When a syringe pump withdraws, it would pull the barrels off their block. This part holds both barrel flanges against the block's face.

- Datum: the deck (z = 0) and the drive's middle line (y = 0), seen along the syringes.
- Syringe axes at y = ±12.7. A 17 mm barrel lies at z = 35.4, with a flange 24 wide and 19 high and a plunger stem of 13.5. An 8 mm barrel lies at z = 30.2, with a flange 12 wide and 10 high.
- Syringes are lifted in and out from above.
- Two 8 mm tie rods at y = ±8, z = 16.5, tapped M5, pull the part toward the block, with up to 430 N each.
- It slides 6 mm past guide rods at y = ±22.2, z = 20.5, one with a 10.2 mm sleeve. A 6.35 mm screw and a 4.5 mm pin run below them.
- Room along the syringes: 7 mm.
- Splashes of saline. 800 a year.

Everything that this plate must pass comes from one direction, so a flat profile does it all. Two V notches open upward, so that plungers drop in. With their points at z = 25.2 they clear the 13.5 mm stem by about 0.45 mm and still leave metal behind both sizes of flange.

Two slots of 11.2 mm, open at the bottom, straddle the rods, the sleeve, and the screw and pin below. Holes of 5.5 mm take M5 screws into the tie rods. Plate and screw heads together need 5.3 mm of the 7.

The weak place is the neck between notch and slot, 4.4 mm wide. If a flange bears only on its outer side, 430 N acts about 4.3 mm beyond that neck. In 2.5 mm sheet this makes some 400 MPa. Annealed stainless steel would stay bent, so I use hard 301. It doesn't take bends well, but a flat part needs none: it is laser cut, tumbled and blackened.

The part in CadQuery (millimetres):

```python
"""Flange plate. Draws the barrel flanges against the syringe block; it straddles rods, sleeve and lead screw.

Drawn lying flat: x is the brief's y, y is its height z from the deck, and z runs along the syringes toward the block.
"""

import cadquery as cq

M5_CLEAR = 5.5
BLOCK_H = 32.5
ROD_Y = 22.2
ROD_Z = 20.5
PLATE = 2.5
VEE_Y = 12.7
TIE_Y = 8
TIE_Z = 16.5
NOTCH_Z, ROD_CLEAR_R = 25.2, 5.6                # height of the V notches' points; radius of the slots round the rods


def notches(vertex):
    """Both V notches of the plate, opening upward from that height."""
    vee = (
        cq.Workplane("XY")
        .polyline([(0, 0), (12, 12), (-12, 12)])
        .close()
        .extrude(PLATE)
        .edges("<Y")
        .fillet(1)
    )
    return vee.translate((-VEE_Y, vertex, 0)).union(vee.translate((VEE_Y, vertex, 0)))


half, top = ROD_Y + ROD_CLEAR_R + 5, BLOCK_H - 0.5
vees = notches(NOTCH_Z)
middle = (
    cq.Workplane("XY")
    .moveTo(0, (top + 1) / 2)
    .rect(2 * (ROD_Y - ROD_CLEAR_R), top - 1)
    .extrude(PLATE)
    .edges("|Z")
    .fillet(2)
)
plate = (
    cq.Workplane("XY")
    .moveTo(0, (top + 9) / 2)
    .rect(2 * half, top - 9)
    .extrude(PLATE)
    .edges("|Z")
    .fillet(2)
    .union(middle)
    .pushPoints([(-ROD_Y, 0), (ROD_Y, 0)])
    .slot2D(2 * ROD_Z + 2 * ROD_CLEAR_R, 2 * ROD_CLEAR_R, 90)
    .cutBlind(PLATE)
    .cut(vees)
    .pushPoints([(-TIE_Y, TIE_Z), (TIE_Y, TIE_Z)])
    .circle(M5_CLEAR / 2)
    .cutBlind(PLATE)
)

result = plate
```
